- Leads three hydraulic hoses and a cable over the top of a lift ram, which carries it up and down.
- Datum: its middle plane is z = 0, outboard positive.
- Lines: 9 mm at z -19, 9 mm at z -7, 14 mm at z 7.5, 5.2 mm at z 20.
- Clamps hold every line's centre 90 mm from the axle on both sides.
- Bearing: 72 mm outside diameter, 27 mm wide, centred on z = 0, pressed in from outboard.
- A chain sheave turns at its own speed at z -29.
- A fixed keeper passes 102 mm from the axis, to hold the lines in.
- Load below 500 N, up to 35 rpm; all four lines move at the same speed.
- Indoors, some oil; 200 a year.

All four lines travel equally far, so their centres must run on one radius or some would scrub. Each line therefore has its own round-bottomed groove, cut to a root diameter of 180 mm less the line's: 171, 171, 166 and 174.8 mm. The grooves are up to 1 mm wider than the lines, with 2 mm lands between them.

The rim is 198 mm across. The thickest hose reaches 97 mm from the axis and lies wholly inside it, and the keeper clears the rim by 3 mm. The width of 52 mm leaves 3 mm to the chain sheave.

I turn it from hollow 6061-T6 bar. It weighs about 3 kg, where steel would add over 5 kg to the ram's moving load. The bearing has 0.03 mm of grip and stops against a shoulder with a 64 mm bore. Tumbling takes off sharp edges that would cut hoses, and anodising hardens the grooves.

The part in build123d (millimetres):

```python
"""Head pulley."""

import math
from build123d import *

HOSE_R = 90
PULLEY_D = 198
LINES = {"ram A": (89, 9), "ram B": (101, 9), "tilt ram": (115.5, 14), "hub": (128, 5.2), "free ram": (142, 16)}  # y and diameter on the mast
FORK_LINES = list(LINES.values())[:-1]
HEAD_PULLEY_Y = 108
HEAD_PULLEY_W = 52
SHEAVE_SEAT = 72
SHEAVE_BEARING_W = 27
SEAT_GRIP = 0.03


def outline(*points, mode=Mode.ADD):
    """A face through corners (u, v) or (u, v, radius)."""
    ends = []
    for before, corner, after in zip(points[-1:] + points[:-1], points, points[1:] + points[:1]):
        here = Vector(corner[:2])
        if len(corner) < 3 or not corner[2]:
            ends.append([here])
            continue
        back, ahead = (Vector(before[:2]) - here).normalized(), (Vector(after[:2]) - here).normalized()
        half = math.acos(back.dot(ahead)) / 2
        leg, rise = corner[2] / math.tan(half), corner[2] / math.sin(half) - corner[2]
        ends.append([here + back * leg, here + (back + ahead).normalized() * rise, here + ahead * leg])
    edges = []
    for this, following in zip(ends, ends[1:] + ends[:1]):
        edges += [Edge.make_three_point_arc(*this)] if len(this) > 1 else []
        edges += [Edge.make_line(this[-1], following[0])] if (this[-1] - following[0]).length > 1e-6 else []
    add(Face(Wire(edges)), mode=mode)


def turned(*points, mode=Mode.ADD):
    """A body of revolution about z through (radius, z)."""
    with BuildSketch(Plane.XZ) as section:
        outline(*points)
    revolve(section.sketch, Axis.Z, mode=mode)


def grooves(middle, lines):
    """Each groove's place, root diameter and width."""
    return [(y - middle, 2 * HOSE_R - d, math.ceil(d + 0.5)) for y, d in lines]


width = HEAD_PULLEY_W
middle = HEAD_PULLEY_Y
lines = FORK_LINES

w, seat, r = width / 2, SHEAVE_BEARING_W / 2, (SHEAVE_SEAT - SEAT_GRIP) / 2
rim = []
for z, root, across in grooves(middle, lines):
    rim += [(PULLEY_D / 2, z - across / 2), (root / 2, z - across / 2, across / 2), (root / 2, z + across / 2, across / 2), (PULLEY_D / 2, z + across / 2)]
with BuildPart() as part:
    turned((32, -w), (PULLEY_D / 2, -w), *rim, (PULLEY_D / 2, w), (r + 1, w), (r, w - 1), (r, -seat), (32, -seat))

result = part.part
```
